When the drone banks or lands hard, spray liquid slaps against the underside of the tank's lid. The joint between lid and filler must stay tight, and a hand-turned catch has to be enough to close it.

With the lid shut, a flat face inside it stands 2 mm above the filler's lip. The lip is a ring, about 81 mm inside and 85 mm outside. Round the flat face the lid has a collar of 90 mm inside diameter, open downward. The seal should stay in the lid when it is opened and come out by hand for cleaning. A vent valve sits at the lid's centre and must stay uncovered.

The hinge lets the lid land up to a millimetre or two off centre. Liquids are water-based pesticides and fertiliser. Quantity: 300 a year.

A light catch force and a moulded lip ask for something soft, so the seal is closed-cell EPDM sponge, die cut from 3 mm sheet. In the 2 mm gap the lip presses 1 mm into it.

The ring is 91.5 mm outside, 1.5 mm more than the lid's collar. It is pushed in and holds itself, with no glue to dissolve, and can be pulled out for washing.

Inside it measures 73.5 mm. The band is thus 9 mm wide, against a lip of about 2 mm, and reaches at least 2 mm beyond it on either side. A lid that lands slightly off centre still seals. The open middle leaves the vent valve free.

A flat ring can also be turned over when one face has taken a set.

The part in CadQuery (millimetres):

```python
"""Lid seal."""

import cadquery as cq

FILLER_D = 80

SEAL = 3
d = FILLER_D + 11.5
wall = 9
length = SEAL

result = cq.Workplane("XY").circle(d / 2).circle(d / 2 - wall).extrude(length)
```
